- This gear drives two legs of a walking toy, one from each face, half a turn apart.
- Datum: its own axis and middle plane.
- Driven by a 16-tooth gear, module 1, 5 mm wide, 18 mm away. It turns at 100 rpm.
- Two plates enclose it, from 2.7 to 5.7 mm either side of the middle. Each has a 16 mm round window on the gear's axis.
- Leg links sweep from 6.1 mm outward on both faces.
- Each link turns on a pressed-in pin, 5 mm off the axis. The pin's shank is 3.5 mm round and 9 mm long.
- If one leg jams: 0.18 N·m on the gear, about 55 N on its pin.
- Both pins must be in a fixed relation to the teeth, for timing.
- 80,000 a year; dry indoor use; visible from outside.

The pins circle inside the windows of both plates, so an axle at the centre would have nothing to sit in. The gear therefore bears on its own journals.

- **Bearing:** a 15.8 mm journal on each face runs in the plate's 16 mm window. It surrounds the pins, with about 1.1 mm of wall outside each.
- **Teeth:** 20 at module 1 give the 18 mm centre distance. In a jam they carry 0.18 / 0.010 = 18 N, about 11 MPa, which ABS takes.
- **Pin holes:** two through holes, opposite each other. The 3.46 mm bore grips the shank all round over its middle 5 mm, and small ribs take up moulding scatter.
- **Faces:** they stand 5.95 mm from the middle, 0.15 mm short of the links.
- **Coring:** the journal would be a solid block almost 12 mm thick. Extra holes and blind cores thin it so that it cools evenly.
- **Making:** injection moulded in see-through blue ABS. The sprue's stub lies in a 0.5 mm well, below the link's path.

The part in CadQuery (millimetres):

```python
"""Crank gear."""

import math
import cadquery as cq

DRAFT, BORE_DRAFT = 1, 0.6
PLAY, END_PLAY = 0.2, 0.15  # running fits of the legs: on the diameter, and endways
SLIP = 0.1
CRUSH, CRUSH_RIB_R, CRUSH_L, CRUSH_RIBS = 0.1, 0.3, 3, 3  # a press seat grips by ribs that the peg flattens
LEAD_IN = 0.3
GATE_D, GATE_WELL = 1.8, (2.8, 0.5)  # a clipped sprue's stub lies below the running faces
PRESSURE_ANGLE = 20
CRANK_R = 5
SIDE_M = 1
CRANK_TEETH = 20
SIDE_BACKLASH = 0.1
GEAR_W = 5
PLATE_WEB = 1.6
WINDOW_D = 16
SPARE_CRANK_R, SPARE_CRANK_D, CRANK_CORE_R, CRANK_CORE_D = 4.5, 3, 5.5, 2.2  # no pin enters a spare hole
LINK_LEVEL = 6.1
PIN_HOLE_D = 3.5
PIN_RIB_L = 4.6
PIN_MOUTH_L = 3.2
PIN_BORE = PIN_HOLE_D - 0.04  # the wall holds a pin to 140 N at 16 MPa of hoop stress; in a loose moulding the ribs still hold 65 N


def toward(start, length, angle):
    return (start[0] + length * math.cos(math.radians(angle)), start[1] + length * math.sin(math.radians(angle)))


def slope(angle):
    return math.tan(math.radians(angle))


def involute(angle):
    return math.tan(angle) - angle


def faces_at(level):
    """Places on the two faces of a piece that is symmetric about z = 0, each with its z outward."""
    return [cq.Location((0, 0, level)), cq.Location((0, 0, -level), (1, 0, 0), 180)]


def turned(points):
    """A solid of revolution about z, from its (r, z) outline."""
    return cq.Workplane("XZ").polyline(points).close().revolve(360, (0, 0, 0), (0, 1, 0))


def boss(d, height):
    """A drafted round boss on z = 0."""
    return cq.Workplane("XY").circle(d / 2).extrude(height, taper=DRAFT)


def peg(d, length, taper=0):
    """A peg on z = 0, with a lead-in; straight if it grips."""
    end_r = d / 2 - length * slope(taper)
    return turned([(0, 0), (d / 2, 0), (end_r, length - LEAD_IN), (end_r - LEAD_IN, length), (0, length)])


def seat(d, depth, taper=0):
    """The room of a hole from z = 0 down, with a lead-in; it has its size at the bottom."""
    mouth_r = d / 2 + depth * slope(taper)
    return turned([(0, 0), (0, -depth), (d / 2, -depth), (mouth_r, -LEAD_IN), (mouth_r + LEAD_IN, 0)])


def crush_ribs(d, depth, length=CRUSH_L):
    """Ribs that rise from the bottom of a seat, and stand CRUSH into a peg of diameter d."""
    rib = turned([(0, 0), (CRUSH_RIB_R, 0), (CRUSH_RIB_R, length - LEAD_IN), (CRUSH_RIB_R / 6, length), (0, length)]).val()
    return (
        cq.Workplane("XY", origin=(0, 0, -depth))
        .polarArray(d / 2 - CRUSH + CRUSH_RIB_R, 90, 360, CRUSH_RIBS)
        .eachpoint(lambda place: rib.moved(place), True)
    )


def pin_seat(depth, length):
    """The room of a pivot pin's seat from z = 0 down. Its whole wall grips the pin and bears the side load; the ribs take up the mouldings' scatter."""
    return seat(PIN_BORE, depth).cut(crush_ribs(PIN_HOLE_D, depth, length))


def root_radius(module, count, shift, dedendum=1.25):
    return module * (count / 2 + shift - dedendum)


def tooth(module, count, shift, backlash, addendum=1, dedendum=1.25):
    """An involute tooth's outline on +x."""
    alpha, pitch_r = math.radians(PRESSURE_ANGLE), module * count / 2
    base_r, root_r, tip_r = pitch_r * math.cos(alpha), root_radius(module, count, shift, dedendum), pitch_r + module * (shift + addendum)
    thickness = module * (math.pi / 2 + 2 * shift * math.tan(alpha)) - backlash
    start_r = max(base_r, root_r)
    radii = [start_r, 0.6 * start_r + 0.4 * tip_r, tip_r]
    halves = [math.degrees(thickness / (2 * pitch_r) + involute(alpha) - involute(math.acos(base_r / r))) for r in radii]
    flanks = [[toward((0, 0), r, way * half) for r, half in zip(radii, halves)] for way in (-1, 1)]
    feet = [toward((0, 0), root_r - 0.2, way * halves[0]) for way in (-1, 1)]
    return (
        cq.Workplane("XY")
        .moveTo(*flanks[1][0])
        .lineTo(*feet[1])
        .lineTo(*feet[0])
        .lineTo(*flanks[0][0])
        .threePointArc(flanks[0][1], flanks[0][2])
        .lineTo(*flanks[1][2])
        .threePointArc(flanks[1][1], flanks[1][0])
        .close()
    )


CRANK_FACE = LINK_LEVEL - END_PLAY


def both_ends(point):
    return [(-point[0], point[1]), point]


def side_gear(count, first_tooth=0):
    """A toothed blank, drafted both ways from its middle plane."""
    one = tooth(SIDE_M, count, 0, SIDE_BACKLASH).extrude(GEAR_W / 2, both=True, taper=BORE_DRAFT)
    blank = cq.Workplane("XY").circle(root_radius(SIDE_M, count, 0)).extrude(GEAR_W / 2, both=True, taper=DRAFT)
    for i in range(count):
        blank = blank.union(one.rotate((0, 0, 0), (0, 0, 1), first_tooth + i * 360 / count))
    return blank


gear = side_gear(CRANK_TEETH)
hub = peg(WINDOW_D - PLAY, CRANK_FACE - GEAR_W / 2, BORE_DRAFT).val()
for face in faces_at(GEAR_W / 2):
    gear = gear.union(cq.Workplane(obj=hub.moved(face)))

pin_room = pin_seat(CRANK_FACE, PIN_RIB_L / 2).val()
pin_mouth = seat(PIN_BORE, PIN_MOUTH_L, BORE_DRAFT).val()
spare_hole = seat(SPARE_CRANK_D, CRANK_FACE, BORE_DRAFT).val()
for face in faces_at(CRANK_FACE):
    for x, y in both_ends((CRANK_R, 0)):
        place = face * cq.Location((x, y, 0))
        gear = gear.cut(cq.Workplane(obj=pin_room.moved(place)))
        gear = gear.cut(cq.Workplane(obj=pin_mouth.moved(place)))
    for y in (-SPARE_CRANK_R, SPARE_CRANK_R):
        gear = gear.cut(cq.Workplane(obj=spare_hole.moved(face * cq.Location((0, y, 0)))))

cores = (
    cq.Workplane("XY", origin=(0, 0, -CRANK_FACE))
    .polarArray(CRANK_CORE_R, 45, 360, 4)
    .circle(CRANK_CORE_D / 2)
    .extrude(CRANK_FACE - PLATE_WEB / 2, taper=DRAFT)
)
gear = gear.cut(cores).cut(cores.rotate((0, 0, 0), (1, 0, 0), 180))

gear = (
    gear.cut(seat(*GATE_WELL, DRAFT).translate((0, 0, CRANK_FACE)))
    .union(boss(GATE_D, GATE_WELL[1] - SLIP).translate((0, 0, CRANK_FACE - GATE_WELL[1])))
    .cut(boss(CRANK_CORE_D + 2 * LEAD_IN, 2 * CRANK_FACE - GATE_WELL[1] - PLATE_WEB).translate((0, 0, -CRANK_FACE)))
)

result = gear
```
